Opposite its motor, a drone's tilting camera turns on a pivot, and the camera's 14 fine wires, a bundle under 3 mm thick, must leave along the same axis without chafing while the camera swings through 135 degrees. Measured inward from the outer face of the fixed cheek, the cheek is 1.8 mm thick with a 6.1 mm hole, and a ball bearing of 6 mm bore, seated in the camera, lies from 2.4 to 7.4 mm. The pivot is put in from outside after the camera is in place; a hard landing puts about 4 N on it, and 3,000 are needed a year.

One part can be both pivot and wire bush if it is hollow. It is turned from nylon, which is smooth against the wires' insulation and needs no separate grommet.

The shank is 5.97 mm across, so it slides into the bearing by hand with 0.03 mm of play, and leaves room for glue in the cheek's hole. It is 7.4 mm long and ends flush with the bearing's inner side. A head 8 mm wide and 1.2 mm thick rests on the cheek and sets the depth.

The 3.6 mm bore passes the bundle with room to twist, and both mouths flare by 0.5 mm so that no edge rubs. The wall left is 1.2 mm. The landing's 4 N acts at the bearing's middle, 3.1 mm from the cheek, and bends the pin with 4 x 3.1 / 18.1 = 0.7 MPa. A small chamfer at the inner end leads the pin into the bearing.

The part in build123d (millimetres):

```python
"""Idler pin. Hollow and of nylon, with both mouths flared: it is also the bush for the camera's wires."""

from build123d import *

CAMERA_HALF = 14
IDLER = (6, 13, 5)
CHEEK_Y = 14.6
CHEEK_T = 1.8
IDLER_BORE = 3.6
IDLER_HEAD = (8, 1.2)


def turned(points):
    """A solid of revolution about z through (radius, height) points."""
    with BuildPart() as part:
        with BuildSketch(Plane.XZ):
            with BuildLine():
                Polyline(*points, close=True)
            make_face()
        revolve(axis=Axis.Z)
    return part.part


EDGE = 0.3  # lead-in of turned seats
IDLER_D, IDLER_L, IDLER_MOUTH = IDLER[0] - 0.03, CHEEK_Y + CHEEK_T - CAMERA_HALF + IDLER[2], 0.5

r, bore, (head, high) = IDLER_D / 2, IDLER_BORE / 2, IDLER_HEAD

result = turned([(bore, IDLER_MOUTH - high), (bore + IDLER_MOUTH, -high), (head / 2, -high), (head / 2, 0), (r, 0), (r, IDLER_L - EDGE), (r - EDGE, IDLER_L),
               (bore + IDLER_MOUTH, IDLER_L), (bore, IDLER_L - IDLER_MOUTH)])
```
